This gear passes the motor's torque, and the full held grip of an electric hand, from a shaft to a wheel of module 0.6 with 42 teeth and a profile shift of -0.3, whose axis is 16.8 mm away; the reduction is 3:1. The shaft is 5 mm in diameter with four flats 4.2 mm across, and the gear sits between two bearing rings 3.4 mm apart: counted from the outer one, the wheel's teeth lie at 0.4 to 2.9 mm, and the shaft's flats at 0.1 to 3.2 mm, where a shoulder stops the gear. It must carry 1.33 N m in both directions, in light lithium grease, and 200 are wanted per year.

A ratio of 3:1 at 16.8 mm gives 14 teeth of module 0.6. So few teeth would be undercut, so the profile is shifted by +0.3, which also balances the wheel's -0.3 and keeps the centre distance.

The tooth force is 1.33 / 0.0042 = 317 N. Over the wheel's 2.5 mm face that bends the root with roughly 600 MPa. This calls for 16MnCr5, hobbed and case-hardened.

The gear is 2.9 mm wide, so it overlaps the wheel's teeth on both sides and stays clear of both bearing rings.

A keyway would cut into the 1.1 mm of metal between bore and tooth root. The hole is broached instead with four flats, 4.25 mm across in a 5.06 mm round. The extra 0.05 mm allows for movement in hardening, and retaining compound fills it.

The model, in build123d:

```python
"""Hand pinion, drawn about its own axis at its height in the hand: the outer bearing ring's face is at z = -13.7, and the other ring lies toward +z."""

import functools
import math
from collections import namedtuple
from build123d import *

Gear = namedtuple("Gear", "module teeth shift backlash")
Turning = namedtuple("Turning", "outside inside lead", defaults=[(), 0.3])  # steps are (diameter, from z, to z)
UP = (0, 0, 1)


def polar(radius, angle, centre=(0, 0)):
    return centre[0] + radius * math.cos(math.radians(angle)), centre[1] + radius * math.sin(math.radians(angle))


def pitch_radius(gear):
    return gear.module * gear.teeth / 2


def tip(gear):
    return 2 * (pitch_radius(gear) + gear.module * (1 + gear.shift))


HAND_PINION = Gear(0.6, 14, 0.3, 0.04)
CAM_BEARING = (5, 11, 3, 12.5, 0.8)
HAND_GEAR_Z = (-13.6, -10.5)
LOCK_SQUARE = 4.2
HAND_PINION_Z = (HAND_GEAR_Z[0] + 0.2, HAND_GEAR_Z[1])
HAND_PINION_BLANK = Turning([(tip(HAND_PINION), *HAND_PINION_Z)], [(LOCK_SQUARE - 0.2, *HAND_PINION_Z)], 0.1)


def contour(steps, lead, way=1):
    """Points (r, z) along the steps of a turned face, outside (way 1) or inside (-1), with a lead-in on each free corner."""
    points = []
    for k, (d, low, high) in enumerate(steps):
        ends = []
        for z, inward, other in ((low, 1, steps[k - 1] if k else None), (high, -1, steps[k + 1] if k + 1 < len(steps) else None)):
            rise = way * (d - other[0]) / 2 if other else math.inf
            c = min(lead, (high - low) / 3) if rise > lead + 0.1 else 0
            ends += ([(d / 2 - way * c, z), (d / 2, z + inward * c)] if c else [(d / 2, z)])[::inward]
        points += ends
    return points


def half_section(blank):
    """The half section of a turned piece, to revolve about z."""
    outside = contour(blank.outside, blank.lead)
    inside = contour(blank.inside, blank.lead, -1) or [(0, outside[0][1]), (0, outside[-1][1])]
    with BuildSketch(Plane.XZ) as half:
        Polygon(*outside, *inside[::-1], align=None)
    return half.sketch


def layer(sketch, low, high, mode=Mode.ADD):
    """A plan sketch extruded between two heights."""
    extrude(sketch.moved(Pos(0, 0, min(low, high))), abs(high - low), dir=UP, mode=mode)


def four_flats(d, across):
    """A round hole with four flats."""
    with BuildSketch() as plan:
        Circle(d / 2)
        Rectangle(across, across, mode=Mode.INTERSECT)
    return plan.sketch


@functools.cache
def toothed(gear, addendum=1.1, dedendum=1.25):
    """An involute outline with a tooth on +x."""
    pitch, step = pitch_radius(gear), 360 / gear.teeth
    angle = math.radians(20)
    base, root, top = pitch * math.cos(angle), pitch + gear.module * (gear.shift - dedendum), pitch + gear.module * (gear.shift + addendum)
    thick = math.pi * pitch / gear.teeth + 2 * gear.shift * gear.module * math.tan(angle) - gear.backlash

    def half_angle(r):
        roll = math.acos(min(base / r, 1))
        return math.degrees(thick / 2 / pitch + math.tan(angle) - angle - math.tan(roll) + roll)

    radii = [root + (top - root) * f for f in (0, 0.2, 0.4, 0.6, 0.8, 1)]
    edges = []
    for k in range(gear.teeth):
        rising, falling = ([Vector(polar(r, k * step + side * half_angle(r))) for r in radii] for side in (-1, 1))
        edges += [Edge.make_spline(rising), Edge.make_line(rising[-1], falling[-1]), Edge.make_spline(falling[::-1]),
                  Edge.make_line(falling[0], polar(root, (k + 1) * step - half_angle(root)))]
    return Face(Wire(edges))


def gaps(gear):
    """What the hob takes from a blank."""
    return Face(Wire.make_circle(tip(gear) / 2 + gear.module), [toothed(gear).outer_wire()])


def spur(blank, gear, low, high):
    with BuildPart() as piece:
        revolve(half_section(blank), Axis.Z)
        layer(gaps(gear), low, high, Mode.SUBTRACT)
    return piece.part


def hand_pinion_hole():
    return four_flats(CAM_BEARING[0] + 0.06, LOCK_SQUARE + 0.05)  # with room for what the quench moves, which retaining compound fills


with BuildPart() as pinion:
    add(spur(HAND_PINION_BLANK, HAND_PINION, *HAND_PINION_Z))
    layer(hand_pinion_hole(), *HAND_PINION_Z, Mode.SUBTRACT)

result = pinion.part
```
